To count a motor's turns, an encoder needs a gear of 27 teeth whose angle is read through a magnet; its possible positions are 13.3° apart. It meshes with a 28-tooth acetal gear of module 0.7 and 20°, 4 mm wide and with teeth thinned by 0.1 mm, whose axis is 19.25 mm away, and runs dry at about 2,070 rpm. From the teeth's front face, a 3 x 7 x 3 mm ball bearing sits flush, and a 6 x 2.5 mm round magnet must end 6.5 mm behind. A code disc of 13 mm radius turns on the driver's axis, from 1.9 mm behind the teeth, and its hub, of 12 mm radius, from 0.5 mm. 3,000 a year.

Polyamide runs well dry against acetal, and PA6 moulds teeth, bearing seat and magnet seat in one shot.

The teeth are 4 mm wide and thinned by 0.1 mm. With as much on the driver, backlash is 0.2 mm at 9.45 mm radius, or 1.2°, far less than the 13.3° to be told apart, and it leaves room for the nylon to swell.

The bearing goes into a 7.05 mm seat, 3 mm deep, with glue clearance. Behind a 1 mm lip lies the magnet's 6.1 mm seat, in a hub that stands 2.5 mm out from the teeth. That hub is 9.5 mm across, so it passes the code disc's edge with 1.5 mm to spare. A recess in the front face leaves a 1.8 mm web, close to the walls round the seats, which are 1.6 to 2 mm thick, so the gear shrinks evenly and stays round.

CAD program (CadQuery, mm):

```python
"""Gear 27."""

import math
import cadquery as cq


def polar(radius, angle):
    return radius * math.cos(math.radians(angle)), radius * math.sin(math.radians(angle))


BOND_GAP = 0.025
GEAR_MODULE = 0.7
GEAR_W = 4
GEAR_HUB_D = 9.5
GEAR_HUB_H = 2.5
GEAR_BEARING = (3, 7, 3)
PILL_H = 2.5
PILL_SEAT = 6.1


def section(points):
    """A closed (radius, z) outline, revolved about Z."""
    return cq.Workplane("XZ").polyline(points).close().revolve(360, (0, 0, 0), (0, 1, 0))


def disc(d, z0, z1):
    return cq.Workplane("XY", origin=(0, 0, z0)).circle(d / 2).extrude(z1 - z0)


def half_tooth(module, teeth, backlash, radius):
    """Half the angle that an involute tooth of 20 degrees takes at a radius."""
    pitch = module * teeth / 2
    base = pitch * math.cos(math.radians(20))
    involute = lambda r: math.tan(math.acos(base / r)) - math.acos(base / r)
    return math.degrees((math.pi * module / 2 - backlash) / 2 / pitch + involute(pitch) - involute(max(radius, base)))


def gear_outline(module, teeth, backlash, addendum=1.0, dedendum=1.25):
    """Involute teeth of 20 degrees, one of them on +X."""
    pitch = module * teeth / 2
    base, tip, root = pitch * math.cos(math.radians(20)), pitch + addendum * module, pitch - dedendum * module
    half = lambda r: half_tooth(module, teeth, backlash, r)
    low = max(base, root + 0.4 * module)
    mid = (low + tip) / 2
    foot = half(low) + math.degrees(0.25 * module / root)

    # The root fillet runs on from the flank; its middle point serves every tooth
    flank = cq.Edge.makeThreePointArc(*(cq.Vector(*polar(r, half(r))) for r in (low, mid, tip)))
    fillet = cq.Edge.makeTangentArc(
        cq.Vector(*polar(low, half(low))), flank.tangentAt(0) * -1, cq.Vector(*polar(root, foot))
    )
    bend = fillet.positionAt(0.5)
    bend_r, bend_angle = math.hypot(bend.x, bend.y), math.degrees(math.atan2(bend.y, bend.x))

    outline = cq.Workplane("XY").moveTo(*polar(root, -foot))
    for k in range(teeth):
        middle = 360 * k / teeth
        outline = (
            outline
            .threePointArc(polar(bend_r, middle - bend_angle), polar(low, middle - half(low)))
            .threePointArc(polar(mid, middle - half(mid)), polar(tip, middle - half(tip)))
            .threePointArc(polar(tip, middle), polar(tip, middle + half(tip)))
            .threePointArc(polar(mid, middle + half(mid)), polar(low, middle + half(low)))
            .threePointArc(polar(bend_r, middle + bend_angle), polar(root, middle + foot))
        )
        if k < teeth - 1:
            outline = outline.lineTo(*polar(root, middle + 360 / teeth - foot))
    return outline.close()


GEAR_BACKLASH, GEAR_WEB = 0.1, 1.8


def gear_recess(teeth, hub, z, way):
    """Leaves a web between hub and rim."""
    rim, floor = GEAR_MODULE * teeth / 2 - 2.3, z + way * (GEAR_W - GEAR_WEB)
    return section([(hub, z), (rim, z), (rim - 0.2, floor), (hub + 0.2, floor)])


teeth = 27
bottom = -GEAR_W - GEAR_HUB_H
hub_end = GEAR_HUB_D / 2 - GEAR_HUB_H * math.tan(math.radians(1.5))

result = (
    gear_outline(GEAR_MODULE, teeth, GEAR_BACKLASH)
    .extrude(-GEAR_W)
    .union(section([(0, -GEAR_W), (GEAR_HUB_D / 2, -GEAR_W), (hub_end, bottom), (0, bottom)]))
    .cut(gear_recess(teeth, GEAR_BEARING[1] / 2 + 1.8, 0, -1))
    .cut(disc(GEAR_BEARING[1] - 1.5, 1, bottom - 1))
    .cut(disc(GEAR_BEARING[1] + 2 * BOND_GAP, 0, -GEAR_BEARING[2]))
    .cut(disc(PILL_SEAT, bottom, bottom + PILL_H))
)
```
